This is the floor of a driverless carrier's welded frame, its underside 25 mm above the ground. From the vehicle's middle (x along, y across) it takes four castor cups, 194 mm outside and 186 inside, at (±460, ±230); bulkheads at x = ±360.5; sills at y = ±338.5; battery slides at x = 194 and 344; tray posts at (-315, ±190) and (112, ±190); and two drives on uprights at (±170, ±280), whose 200 x 50 mm wheels at (0, ±280) drop 15 mm and come out sideways. Tape sensors of 35 x 165 mm at (±497, 0) need 25 mm free of steel all round, an 80 mm tag reader looks down at the middle, and sliding bumpers on rails at (±590.5, ±135) must stop against the plate at x = ±657; the payload bypasses it, leaving the 200 kg vehicle's own weight, and 200 are needed a year.

Screws also hold the drives' guide rods (M10, from below) at (125, 269), (-125, 291), (-125, -269) and (125, -291); scanner brackets (M6) at (±606, ±42); nose shoes (M6) at (±620, ±178) and (±614, ±200); battery clamps (M6) at (234, ±294) and (304, ±294); a battery peg (M8) at (304, -250); corner feet (M5) at (±499, ±324) and (±535, ±320); sensor hubs (M4) at (±556, ±100); and the bumpers' spring brackets (M4) at (±529, ±128) and (±529, ±142). A nose shoe lies on the plate and draws out endways with its nose, so the screw heads under it, at (±572, ±235), (±590, ±266) and (±606, ±245), need a way out through the plate's end.

One 6 mm S355 plate, cut by laser, carries frame, drives and sensors, so their openings all come from one cut. Six millimetres also gives an M6 screw six turns of thread, which saves nuts underneath. The threads are cut after welding, when the plate has finished moving.

The openings under the castor cups are 184 mm, so each cup stands on its full wall. The wheel notches are 180 mm long and open to the side. With the wheel dropped by 15 mm, its chord at the plate's top is 2 x √(100² - 54²) = 168 mm, which leaves 6 mm at each end.

The tape sensors look through windows of 85 x 215 mm, their own size and 25 mm all round. The tag reader has one of 104 mm square. Each end finishes in a straight edge 264 mm wide at x = 657, against which the bumper stops squarely.

The part in CadQuery (millimetres):

```python
"""Base plate."""

import math
import cadquery as cq


def tan(angle):
    return math.tan(math.radians(angle))


def corners(x, y):
    return [(-x, -y), (x, -y), (x, y), (-x, y)]


HALF_LENGTH = 675
HALF_WIDTH = 350
GROUND_CLEARANCE = 25
SIDE_END = 488  # the flat sides end here
SKIN = 1.5  # doors, panels, skirt and top covers
GAP = 1.5  # between covers
CLEAR = {3: 3.4, 4: 4.5, 5: 5.5, 6: 6.6, 8: 9, 10: 11, 12: 13.5}
BASE_T = 6
INSIDE_Y = HALF_WIDTH - SKIN
BASE_END = [(SIDE_END - 4, INSIDE_Y), (SIDE_END - 4, 334), (554, 334), (597, 273), (565, 273), (565, 227), (616, 227)]  # the notch passes the heads under a nose shoe
BASE_NOSE_Y, WHEEL_NOTCH = 132, 180
TUBE = 20
SILL_Y = INSIDE_Y - TUBE / 2
SILL_SCREWS = [(way * x, 0) for way in (-1, 1) for x in (105, 220, 335)]
JACK_X, JACK_Y = 460, 230  # each jack stands over a castor
CUP_D, CUP_WALL = 194, 4
TRACK = 560
FORK = 30  # from the wheel's middle to each cheek
GUIDE_AT = (125, -11)
UPRIGHT_X = 170
UPRIGHT_SCREW_Y = 18
NOSE_X = 628
WING_ANGLE = 7
SCANNER_D = 64
SHELF_X = HALF_LENGTH
SHELF_WALL = 5
SHELF_DRAFT = 2
SHELF_SCREW_Y = 135
SHELF_BOSS_X = (618, 662)
SHOE_SCREWS = [(620, 178), (614, 200)]
FOOT_L = 61
FOOT_SCREWS = [(-18, 24), (18, 24)]
SCANNER_SHELTER = 2
BUMPER_TRAVEL = SHELF_X - NOSE_X - SCANNER_D / 2 - SCANNER_SHELTER
BASE_NOSE_X = SHELF_X - SHELF_WALL - BASE_T * tan(SHELF_DRAFT) - BUMPER_TRAVEL  # the shelf stops against it
PROFILE_X = -27.5
PROFILE_PITCH = 25
PROFILE_SCREWS = [(PROFILE_X + k * PROFILE_PITCH, 0) for k in (-1, 0, 1)]
BRACKET_SCREWS = [(-89, -7), (-89, 7)]
BATTERY, BATTERY_X = (160, 540, 185), 269  # it passes under the lowered skirt, and leaves 13 beside the uprights for its leads
BATTERY_PEG = (35, -250)
SLIDE_W = 22
SLIDE_LIP = (5, 10)
SLIDE_PLAY = 1
SLIDE_SCREW_Y = (-230, 0, 230)
SLIDE_X = BATTERY[0] / 2 + SLIDE_PLAY + SLIDE_LIP[0] - SLIDE_W / 2
BATTERY_SCREW_X = 35
BATTERY_FOOT_Y = 24
TAPE_X = 497
TAPE_SENSOR = (35, 165, 25)
TAPE_CLEAR = 25
TAPE_FOOT_SCREWS = [(0, -117), (0, 117)]
SENSOR_HUB_X = 556
SCANNER_FOOT_SCREWS = [(606, -42), (606, 42)]
READER_SIZE = 80
READER_SCREW_X = 62
TRAY_POSTS = [(x, y) for x in (-315, 112) for y in (-190, 190)]
UNITS = {"Sensor hub": (189, 30, 26)}


def windows(spots, length, width, radius):
    return cq.Workplane("XY").pushPoints(spots).rect(length, width).extrude(BASE_T).edges("|Z").fillet(radius)


def both_ends(spots):
    return [(way * x, way * y) for way in (1, -1) for x, y in spots]


def both_sides(spots):
    return [(x, side * y) for side in (1, -1) for x, y in spots]


def on_slides():
    return [(BATTERY_X + x, y) for x in (-SLIDE_X, SLIDE_X) for y in SLIDE_SCREW_Y]


def at_bumper(spots):
    return [(SHELF_BOSS_X[0] + x, side * SHELF_SCREW_Y + y) for side in (-1, 1) for x, y in spots]


def unit_ears(kind):
    return both_ends([(UNITS[kind][0] / 2 + 5.5, 0)])


def wing_y(x):
    return HALF_WIDTH - (x - SIDE_END) * tan(WING_ANGLE)


def foot_place(side):
    """A foot's outer face lies in the plane of the wing, with its +Y inward."""
    x = SIDE_END + GAP + FOOT_L / 2
    return cq.Location((x, side * wing_y(x), GROUND_CLEARANCE), (0, 0, 1), 180 - WING_ANGLE if side > 0 else WING_ANGLE)


drives = [(x, TRACK / 2 + y) for x, y in corners(UPRIGHT_X, UPRIGHT_SCREW_Y)]
feet = [(foot_place(side) * cq.Location((x, y, 0))).toTuple()[0][:2] for side in (-1, 1) for x, y in FOOT_SCREWS]
battery = [(BATTERY_X + x, y) for x, y in corners(BATTERY_SCREW_X, BATTERY[1] / 2 + BATTERY_FOOT_Y)]
sensors = [(TAPE_X + x, y) for x, y in TAPE_FOOT_SCREWS] + [(SENSOR_HUB_X, y) for y, _ in unit_ears("Sensor hub")] + [(READER_SCREW_X, 0)]
end = [*BASE_END, (BASE_NOSE_X, BASE_NOSE_Y)]

plate = (
    cq.Workplane("XY")
    .polyline(both_ends([(x, -y) for x, y in end] + end[::-1]))
    .close()
    .extrude(BASE_T)
    .cut(windows(both_ends([(0, HALF_WIDTH)]), WHEEL_NOTCH, 2 * (HALF_WIDTH - TRACK / 2 + FORK), 8))  # open, so that a wheel comes out sideways
    .cut(windows(both_ends([(TAPE_X, 0)]), *(length + 2 * TAPE_CLEAR for length in TAPE_SENSOR[:2]), 8))
    .cut(windows([(0, 0)], READER_SIZE + 24, READER_SIZE + 24, 8))
)

holes = [
    (corners(JACK_X, JACK_Y), CUP_D - 2 * CUP_WALL - 2),
    (both_ends([(x, TRACK / 2 + y) for x, y in both_ends([GUIDE_AT])]), CLEAR[10]),
    (both_ends(drives) + TRAY_POSTS + on_slides(), CLEAR[6]),
    (both_ends(at_bumper(PROFILE_SCREWS)), CLEAR[4]),
    ([(BATTERY_X + BATTERY_PEG[0], BATTERY_PEG[1])], 8),  # M8
    (both_ends(SCANNER_FOOT_SCREWS + both_sides(SHOE_SCREWS) + [(x, SILL_Y) for x, _ in SILL_SCREWS]) + battery, 6),  # M6
    (both_ends(feet), 5),  # M5
    (both_ends(sensors + at_bumper(BRACKET_SCREWS)), 4),  # M4
]
for spots, d in holes:
    plate = plate.pushPoints(spots).circle(d / 2).cutBlind(BASE_T)

result = plate
```
